A 5 kg drone lands on two skids, each a 12 mm tube lying fore and aft. This part is what touches the ground, and two go on each skid, 4,000 a year in all.

Positions are measured along the skid from its middle. A rigid joint, 17 mm across, ends at 23 mm. An end cap, 16 mm across, begins at 139 mm. The part lives between them and must keep both off flat ground. The frame's height is worked out with the skid's axis 11 mm above the ground.

A hard landing puts 74 N on a skid, and one end may take it all. The surface may be gravel, a wet deck or a lab floor, which must not be marked. The part has to stay put on the tube, yet a user should be able to replace it by hand after taking the cap off.

The part should give a little, leave floors unmarked and hold on without glue. Moulded foam does all three.

The outside is 22 mm, which puts the skid's axis at the required 11 mm. It stands 2.5 mm proud of the rigid joint and 3 mm proud of the cap, so on flat ground the foam meets the floor first.

Whether it also keeps them off in a hard landing depends on the foam's firmness. The joint touches once the foam is pressed in by 2.5 mm, half of the 5 mm between tube and floor. The contact is then 14 mm wide and about 100 mm long, less the grooves, so 74 N makes a mean pressure of 0.053 MPa, and about 0.09 MPa along the middle. A soft foam would give way. The drawing therefore calls for a closed-cell foam that takes at least 0.12 MPa to press to half its thickness. Pressed in evenly by 2.5 mm, the sleeve then carries at least 74 × 0.12 / 0.09 = 99 N, a third more than the landing brings, so in a level landing the joint stays clear, and so does the cap, which sits 0.5 mm higher. If one end takes it all, the skid is tilted and the foam gives more toward that end: the joint still stays clear, but the cap may touch the floor.

The bore is 11 mm, 1 mm smaller than the tube. Stretched on by hand, the sleeve grips by its own tension and can be pulled off again. The wall is 5.5 mm thick before stretching.

It is 115 mm long and fills the space from 24 mm out to the cap, so the load spreads over as much foam as fits. That also carries the support well out toward the skid's end.

Both outer edges are rounded by 2 mm. Five ring grooves, 1.5 mm deep, run round the outside at 19 mm pitch.

CAD program (CadQuery, mm):

```python
"""Skid sleeve, of closed-cell foam that takes at least 0.12 MPa to press to half its thickness. Z runs along the skid, and the origin is the sleeve's own middle, 81.5 mm from the skid's."""

import cadquery as cq

SLEEVE_D = 22
SLEEVE_LENGTH = 115
SLEEVE_EDGE_R = 2
SLEEVE_BORE = 11  # stretched over the skid
GROOVES, GROOVE_PITCH, GROOVE_D, GROOVE_DEPTH = 5, 19, 5, 1.5

sleeve = (
    cq.Workplane("XY")
    .cylinder(SLEEVE_LENGTH, SLEEVE_D / 2)
    .edges("%CIRCLE")
    .fillet(SLEEVE_EDGE_R)
    .faces(">Z")
    .workplane(origin=(0, 0, 0))
    .hole(SLEEVE_BORE)
)

groove_x = SLEEVE_D / 2 - GROOVE_DEPTH + GROOVE_D / 2
grooves = (
    cq.Workplane("XZ")
    .center(groove_x, 0)
    .rarray(1, GROOVE_PITCH, 1, GROOVES)
    .circle(GROOVE_D / 2)
    .revolve(360, (-groove_x, 0, 0), (-groove_x, 1, 0))
)

result = sleeve.cut(grooves)
```
